Shuts the small water tank inside a mopping robot for good.

- The tank is moulded in clear polycarbonate, with walls 1.5 mm thick. Its rim follows corners at (62, 60), (104, 46), (150, 46), (150, 68), (104, 124), (38, 124) and (51, 76) mm, all with 7 mm radii.
- Above the rim there are 2.2 mm to a rib under the robot's deck.
- A vent pipe at (69, 80), ⌀5, ends 1 mm below the rim and must stay open.
- The tank is vented, so it sees only splashing and slight filling pressure. Electronics are near: the joint must be tight for life.
- It is never opened. Yearly need: 300,000.

A joint that is never opened and must stay tight is best welded, and polycarbonate welds reliably to the tank's own material. So the lid is a PC moulding too.

A plate that lay flat on the tank's wall would give an ultrasonic weld no place to start to melt, and couldn't be relied on to be tight for life. So the plate's underside has a pointed ridge all round, 0.5 mm high with a 60° tip, over the middle of the wall, 0.75 mm inside the outline. Melted, it spreads to a film of about 0.1 mm, which still leaves 0.6 mm under the deck's rib.

The plate is 1.5 mm thick, the same as the tank's wall, and leaves 0.6 mm under the deck's rib once it is welded on its ridge. With a vented tank there is no pressure that would ask for ribs.

A rim 1.5 mm deep and 1.2 mm wide drops inside the tank's wall with 0.1 mm of play. It places the lid for welding and keeps it from shifting: while the ridge still holds the plate 0.5 mm up, the rim already reaches 1 mm into the tank. Inside this rim the underside is flat, so the vent pipe keeps its 1 mm of air, and the weld's film adds 0.1 mm.

The part is flat and opens in one direction, so its mould has no slides.

The model, in build123d:

```python
"""Water tank lid, in its place in the robot: x and y are the brief's, z runs up from the floor, and the tank's rim lies at TANK_TOP."""

from math import acos, atan2, cos, degrees, hypot, radians, sin, tan
from build123d import *

DRAFT = 0.5
ADD = Mode.ADD
CUT = Mode.SUBTRACT
PLANES = {"z": (Plane.XY, 1), "x": (Plane.YZ, 1), "y": (Plane.XZ, -1)}  # outlines lie in (x, y), (y, z), (x, z)


def polar(radius, angle, centre=(0, 0)):
    return centre[0] + radius * cos(radians(angle)), centre[1] + radius * sin(radians(angle))


def bearing(a, b):
    return degrees(atan2(b[1] - a[1], b[0] - a[0]))


def mitre(before, after, by):
    """The shift of a corner whose two sides, with these normals, move out by so much."""
    return polar(by / cos(radians((after - before + 180) % 360 - 180) / 2), before + ((after - before + 180) % 360 - 180) / 2)


def outline(*corners, r=0):
    """An outline through corners (x, y) or (x, y, radius), anticlockwise."""
    circles = []
    for before, corner, after in zip(corners[-1:] + corners[:-1], corners, corners[1:] + corners[:1]):
        a, b = bearing(before, corner) - 90, bearing(corner, after) - 90
        radius = (corner[2] if len(corner) > 2 else r) * (1 if (b - a) % 360 < 180 else -1)
        dx, dy = mitre(a, b, -radius)
        circles.append((corner[0] + dx, corner[1] + dy, radius))
    return tuple(circles)


def profile(shape, grow=0):
    """The sketch of an outline, grown or shrunk all round."""
    if len(shape) == 1:
        return Face(Wire.make_circle(shape[0][2] + grow, Plane((*shape[0][:2], 0))))
    normals = [bearing(a, b) - degrees(acos((a[2] - b[2]) / hypot(b[0] - a[0], b[1] - a[1]))) for a, b in zip(shape, shape[1:] + shape[:1])]
    corners = []
    for (x, y, r), before, after in zip(shape, normals[-1:] + normals[:-1], normals):
        radius = max(r + grow, 0.2) if r > 0 else min(r + grow, -0.2) if r < 0 else 0
        dx, dy = mitre(before, after, r + grow - radius) if radius != r + grow else (0, 0)
        sweep = (after - before) % 360 if r > 0 else -((before - after) % 360)
        corners.append([polar(radius, before + sweep * k, (x + dx, y + dy)) for k in ((0, 0.5, 1) if r else (0,))])
    edges = []
    for corner, following in zip(corners, corners[1:] + corners[:1]):
        edges += [Edge.make_three_point_arc(*corner)] if len(corner) == 3 else []
        edges.append(Edge.make_line(corner[-1], following[0]))
    return Face(Wire(edges))


def block(shape, start, end, grow=0, draft=DRAFT, along="z", edge=0):
    """An outline extruded from start to end. It narrows by its draft, and its far edge may be rounded."""
    plane, sign = PLANES[along]
    near, shrink = profile(shape, grow).moved(Pos(0, 0, sign * start)), abs(end - start) * tan(radians(draft))
    way = 1 if sign * end > sign * start else -1
    if not draft:
        solid = Solid.extrude(near, (0, 0, sign * (end - start)))
    elif len(shape) == 1:
        radius = shape[0][2] + grow
        solid = Solid.make_cone(radius, radius - shrink, abs(end - start), Plane((*shape[0][:2], sign * start), z_dir=(0, 0, way)))
    else:
        solid = Solid.make_loft([near.outer_wire(), profile(shape, grow - shrink).moved(Pos(0, 0, sign * end)).outer_wire()], ruled=True)
    if edge:
        solid = solid.fillet(edge, solid.faces().sort_by(Axis.Z)[-(way > 0)].edges())
    return solid.moved(plane.location)


def pad(shapes, start, end, mode=ADD, **how):
    """Adds one outline, or a list of them, to the part that is being built."""
    add([block(shape, start, end, **how) for shape in (shapes if isinstance(shapes, list) else [shapes])], mode=mode)


def pocket(shapes, mouth, floor, **how):
    pad(shapes, mouth, floor, CUT, **how)


TANK = outline((62, 60), (104, 46), (150, 46), (150, 68), (104, 124), (38, 124), (51, 76), r=7)
TANK_TOP = 73.5
RIDGE_H, RIDGE_INSET, RIDGE_POINT, RIDGE_LEAN = 0.5, 0.75, 0.04, 30  # height; middle, inside the outline; width of its point; lean of each flank, half of the tip's 60 degrees

with BuildPart() as lid:
    pad(TANK, TANK_TOP, TANK_TOP + 1.5)
    # the weld starts in this ridge; it is drawn as moulded, so it reaches into the tank's wall until it melts
    pad(TANK, TANK_TOP, TANK_TOP - RIDGE_H, grow=RIDGE_POINT / 2 - RIDGE_INSET + RIDGE_H * tan(radians(RIDGE_LEAN)), draft=RIDGE_LEAN)
    pocket(TANK, TANK_TOP - RIDGE_H, TANK_TOP, grow=-RIDGE_INSET - RIDGE_POINT / 2, draft=RIDGE_LEAN)  # ahead of the rim, which it would cut
    pad(TANK, TANK_TOP, TANK_TOP - 1.5, grow=-1.6)
    pocket(TANK, TANK_TOP - 1.5, TANK_TOP, grow=-2.8)

result = lid.part
```
